Six RJ45 jacks in a patch panel need a front frame that also holds their label and anchors the module from the front. Datum: the steel plate's face at the module's centre, Y up.

- Jacks: 92.1 x 16.3 mm together, centred at Y -1.75, faces 2.8 mm in front of the plate.
- Label pane: 92.1 x 10.3 mm, centred at Y 11.75, with a card under it, 1.4 mm deep in all. A hook 4 mm wide at each end reaches 0.8 mm beyond the pane and 2.7 mm behind its front. A fingernail must get behind the pane's upper edge.
- Behind: a circuit board's front lies 13.2 mm behind the datum, with 2.5 mm holes at X ±48.7, Y 0. A rear cover clamps it there. The plate's opening at those points is 5.2 mm high.

Modules repeat every 109 mm. Plugs push the board rearward with 20 N each. Our tools have no side slides. 160,000 a year.

The frame has to show a clean face and pull on the board from the front, so one ABS V0 moulding does both. Two bosses, 4.7 mm across at the root, pass through the plate with 0.25 mm around them and end on the board. Their 1.75 mm pilot holes take 2.2 mm tapping screws from behind, so no fixing shows.

The face is 108.8 x 32.5 mm, which leaves 0.2 mm between modules, and stands 3 mm proud, 0.2 mm beyond the jacks. It is hollowed from behind to a 1.6 mm skin with a 1.3 mm rim. Ribs across the bosses carry the screws' pull to the plate.

The label recess is 92.5 x 10.5 mm and 1.4 mm deep. At its ends, windows cut from the back let the hooks through and leave a ledge for them to catch, so the mould needs no slide. An 8 mm notch in the upper edge reaches 0.9 mm behind the pane for a fingernail.

The model, in FreeCAD:

```python
"""Bezel."""

import math

import FreeCAD as App
import Part
from FreeCAD import Vector

PORTS = 6
MODULE_PITCH, PORT_PITCH = 109, 15.4
MODULE_W = MODULE_PITCH - 0.2
WALL, DRAFT, PLAY, CORNER_R = 1.6, 0.5, 0.1, 1.2
BEZEL_H, BEZEL_T, BEZEL_Y, BEZEL_R = 32.5, 3, 2.2, 0.8
BEZEL_RIM, ROOT_R = 1.3, 0.4
LABEL_W, LABEL_H, LABEL_PLAY = 92.1, 10.3, 0.2
NOTCH_W, NOTCH_REACH = 8, 0.9  # a fingernail reaches this far behind the pane's upper edge
PANE_T = 1
CARD_T = 0.3
LABEL_DEPTH = PANE_T + CARD_T + PLAY
HOOK_W = 4
SCREW_X, BOSS_D, PILOT_D = 48.7, 4.7, 1.75  # slim bosses leave 6.4 of steel between two windows
JACK_H = 16.3
JACK_Y = -1.75
JACK_L = 16
JACK_SET_BACK = 0.2
LABEL_Y = JACK_Y + (JACK_H + LABEL_H) / 2 + 2 * PLAY
JACK_Z = JACK_SET_BACK - BEZEL_T
BOARD_Z = JACK_Z + JACK_L
SCREWS = [(-SCREW_X, 0), (SCREW_X, 0)]

opening = (PORTS * PORT_PITCH + PLAY, JACK_H + 2 * PLAY)
recess = (LABEL_W + 2 * LABEL_PLAY, LABEL_H + 2 * PLAY)
skin = WALL - BEZEL_T


def block(width, height, x, y, bottom, top):
    """Box centred on x, y."""
    corner = Vector(x - width / 2, y - height / 2, bottom)
    return Part.makeBox(width, height, top - bottom, corner)


def round_corners(shape, radius):
    """Fillet the edges along Z."""
    edges = [e for e in shape.Edges if abs(e.tangentAt(e.FirstParameter).z) > 0.9]
    return shape.makeFillet(radius, edges)


bezel = round_corners(block(MODULE_W, BEZEL_H, 0, BEZEL_Y, -BEZEL_T, 0), CORNER_R)
front = min(bezel.Faces, key=lambda f: f.CenterOfMass.z)
bezel = bezel.makeFillet(BEZEL_R, front.Edges)

# hollow behind, up to the label's floor
floor_w = recess[0] + 2 * WALL
label_floor = Part.makeBox(
    floor_w, BEZEL_H, -skin, Vector(-floor_w / 2, JACK_Y + JACK_H / 2, skin)
)
# ribs pass the screws' pull to the plate
ribs = [block(BEZEL_RIM, 2 * BOSS_D, x, y, skin, 0) for x, y in SCREWS]
hollow = block(
    MODULE_W - 2 * BEZEL_RIM, BEZEL_H - 2 * BEZEL_RIM, 0, BEZEL_Y, skin, 0
)
hollow = round_corners(hollow, ROOT_R).cut([label_floor] + ribs)
bezel = bezel.cut(hollow)

slope = math.tan(math.radians(DRAFT))
boss_l = BOARD_Z - skin
bosses = [
    Part.makeCone(BOSS_D / 2, BOSS_D / 2 - boss_l * slope, boss_l, Vector(x, y, skin))
    for x, y in SCREWS
]
pilot_l = BOARD_Z + BEZEL_T - 0.7 * WALL
pilots = [
    Part.makeCone(
        PILOT_D / 2,
        PILOT_D / 2 - pilot_l * slope,
        pilot_l,
        Vector(x, y, BOARD_Z),
        Vector(0, 0, -1),
    )
    for x, y in SCREWS
]
bezel = bezel.fuse(bosses).removeSplitter().cut(pilots)

window = block(opening[0], opening[1], 0, JACK_Y, -BEZEL_T, 0)
label = block(recess[0], recess[1], 0, LABEL_Y, -BEZEL_T, LABEL_DEPTH - BEZEL_T)
# room for the hooks
hooks = [
    block(
        2 * (WALL + LABEL_PLAY + PLAY),
        HOOK_W + 2 * LABEL_PLAY,
        x,
        LABEL_Y,
        LABEL_DEPTH - BEZEL_T,
        0,
    )
    for x in (-LABEL_W / 2, LABEL_W / 2)
]
notch = Part.makeBox(
    NOTCH_W,
    LABEL_H,
    BEZEL_T,
    Vector(-NOTCH_W / 2, LABEL_Y + LABEL_H / 2 - NOTCH_REACH, -BEZEL_T),
)

result = bezel.cut(window).cut(label).cut(hooks).cut(notch).removeSplitter()
Part.show(result)
```
